Design the part that the user presses to work a handheld tester: thirteen keys, each closing a pair of gold contacts on the board. Heights are from the board's face, X from the centre line, Y from the housing's foot.

The front shell's inner face is at 6.9 and its outer face at 8.8. Nothing may stand above 10.4. Its openings leave 0.2 mm round these keys:
- four of 10.5 x 5.5 at 13.6 pitch, Y 49.8
- one of 9.2 diameter at Y 31, with four arcs round it between radii 6.4 and 12.6, parted by 2.2 mm diagonal gaps
- four corner keys, with contacts at (±18.4, 39.2) and (±17.7, 21.4). The upper two have their corners at (±16.4, 35), (±23.5, 35), (±20.8, 43.1), (±12, 43.1) and (±15, 39.2), the lower two at (±10.4, 17.5), (±20.2, 17.5), (±23.3, 25.5), (±15.8, 25.5) and (±14, 21.4). The last corner of each is rounded at 8 mm, the others at 1.2 to 1.3

A shell rib with its tip at 1.0 runs round the keys; over its outer edge it is up to 57.6 wide, from Y 14.3 to 55. Bosses of 5 mm pass at (±20.5, 30.3). Keys should snap at 1.5 to 2.5 N after about 1 mm. Dust must not reach the contacts.

Thirteen separate keys would leave thirteen ways in for dust, so this is one unbroken sheet of silicone, 40 Shore A, compression-moulded over carbon pills that bridge the contacts.

The sheet is 1.2 mm thick. The shell's rib squeezes its edge to 1.0 mm, which clamps and seals it. Its two 4.6 mm holes stretch over the 5 mm bosses.

Each key stands on a conical web, 4 mm tall and about 0.5 mm thick, which buckles to give the snap. I expect about 2 N, to be tested. Under each key a 3 mm column carries the pill 1 mm above the board, and that gap is the stroke. Key tops end at 10.1 mm with edges rounded at 0.6.

A sealed hollow would act as an air spring, so grooves 0.3 mm deep under the sheet let air pass between the keys.

CAD program (CadQuery, mm):

```python
"""Keymat."""

from math import asin, atan, cos, degrees, pi, sin, tan
import cadquery as cq

BOSS_D = 5
MAT_SCREWS = [(s * 20.5, 30.3) for s in (1, -1)]
PAD_Y = 31
OK_D = 9.2
ARROW_R = (6.4, 12.6)
ARROW_GAP = 2.2
KEY_R = 1.1
KEY_TOP = 18.2
SOFT_KEY, SOFT_PITCH, SOFT_Y = [(0, -2.9, 20), (5.25, -2.3, 1.3), (5.25, 2.3, 1.3), (0, 2.9, 20), (-5.25, 2.3, 1.3), (-5.25, -2.3, 1.3)], 13.6, 49.8
CORNER_KEYS = [[(16.4, 35, 1.2), (23.5, 35, 1.3), (20.8, 43.1, 1.3), (12, 43.1, 1.2), (15, 39.2, 8)],
               [(10.4, 17.5, 1.2), (20.2, 17.5, 1.3), (23.3, 25.5, 1.3), (15.8, 25.5, 1.2), (14, 21.4, 8)]]
MAT, MAT_T, MAT_SQUEEZE = [(23, 14.3, 4), (26.3, 24, 10), (26.3, 39, 10), (28.8, 55, 2)], 1.2, 0.2
WEB_OUT, WEB_IN, WEB_H, PILL_D, PILL_T, STROKE = 0.8, 0.52, 4, 3, 0.5, 1  # about 2 N a key in 40 Shore A
ARROWS = {"up": (0, 1), "down": (0, -1), "left": (-1, 0), "right": (1, 0)}
PILLS = {**{f"F{k + 1}": ((k - 1.5) * SOFT_PITCH, SOFT_Y) for k in range(4)}, "OK": (0, PAD_Y),
         **{name: (a * sum(ARROW_R) / 2, PAD_Y + b * sum(ARROW_R) / 2) for name, (a, b) in ARROWS.items()},
         **{name: (s * x, y) for names, x, y in ((("zoom", "run"), 18.4, 39.2), (("power", "back"), 17.7, 21.4)) for name, s in zip(names, (-1, 1))}}
BOARD_FACE = 8.1


def both(rows):
    return rows + [(-x, y, r) for x, y, r in reversed(rows)]


def outline(rows):
    """Closed wire through (x, y, corner radius) rows."""
    path = cq.Workplane("XY")
    for k, (x, y, r) in enumerate(rows):
        corner = cq.Vector(x, y)
        back = (cq.Vector(*rows[k - 1][:2]) - corner).normalized()
        ahead = (cq.Vector(*rows[(k + 1) % len(rows)][:2]) - corner).normalized()
        half = back.getAngle(ahead) / 2
        start = corner + back * (r / tan(half))
        middle = corner + (back + ahead).normalized() * (r / sin(half) - r)
        end = corner + ahead * (r / tan(half))
        path = path.lineTo(start.x, start.y) if k else path.moveTo(start.x, start.y)
        path = path.threePointArc((middle.x, middle.y), (end.x, end.y))
    return path.close().val()


def arrow():
    """The up arrow, about the middle of the pad."""
    (x0, y0), (x1, y1) = [(r * sin(a), r * cos(a)) for r in ARROW_R for a in [pi / 4 - asin(ARROW_GAP / 2 / r)]]
    wire = (
        cq.Workplane("XY")
        .moveTo(x1, y1)
        .threePointArc((0, ARROW_R[1]), (-x1, y1))
        .lineTo(-x0, y0)
        .threePointArc((0, ARROW_R[0]), (x0, y0))
        .close()
        .val()
    )
    return wire.fillet2D(KEY_R, wire.Vertices())


def keys():
    up = arrow()
    wires = [
        up.rotate(cq.Vector(0, 0, 0), cq.Vector(0, 0, 1), angle).translate(cq.Vector(0, PAD_Y, 0))
        for angle in (0, 90, 180, 270)
    ]
    wires.append(cq.Wire.makeCircle(OK_D / 2, cq.Vector(0, PAD_Y, 0), cq.Vector(0, 0, 1)))
    for rows in CORNER_KEYS:
        wires += [outline(rows), outline([(-x, y, r) for x, y, r in reversed(rows)])]
    for k in range(4):
        wires.append(outline(SOFT_KEY).translate(cq.Vector((k - 1.5) * SOFT_PITCH, SOFT_Y, 0)))
    return wires


def key_wires(grow, z):
    wires = [wire.translate(cq.Vector(0, 0, z)) for key in keys() for wire in key.offset2D(grow)]
    return cq.Workplane("XY").newObject(wires).toPending()


top, lean = MAT_T + WEB_H, degrees(atan(WEB_OUT / WEB_H))

mat = (
    cq.Workplane("XY")
    .newObject([outline(both(MAT))])
    .toPending()
    .pushPoints(MAT_SCREWS)
    .circle(BOSS_D / 2 - MAT_SQUEEZE)  # stretched over the bosses
    .extrude(MAT_T)
)

buttons = (
    key_wires(WEB_OUT, MAT_T)
    .extrude(WEB_H, taper=lean)
    .faces(">Z")
    .wires()
    .toPending()
    .extrude(KEY_TOP - BOARD_FACE - top)
    .faces(">Z")
    .edges()
    .fillet(0.6)
)

# under the webs
hollow = (
    key_wires(WEB_OUT - WEB_IN, 0)
    .extrude(MAT_T)
    .faces(">Z")
    .wires()
    .toPending()
    .extrude(WEB_H, taper=lean)
)
# air grooves
for x, y, w, h in [(0, y, 40, 1) for _, y in (PILLS["F1"], PILLS["run"], PILLS["back"])] + [(0, PAD_Y, 20, 1), (0, 35, 1, 29)]:
    hollow = hollow.union(cq.Workplane("XY").box(w, h, 0.3, centered=(True, True, False)).translate((x, y, 0)))

pills = (
    cq.Workplane("XY", origin=(0, 0, STROKE + PILL_T))
    .pushPoints(list(PILLS.values()))
    .circle(PILL_D / 2)
    .extrude(top)
)

result = mat.union(buttons).cut(hollow).union(pills)
```
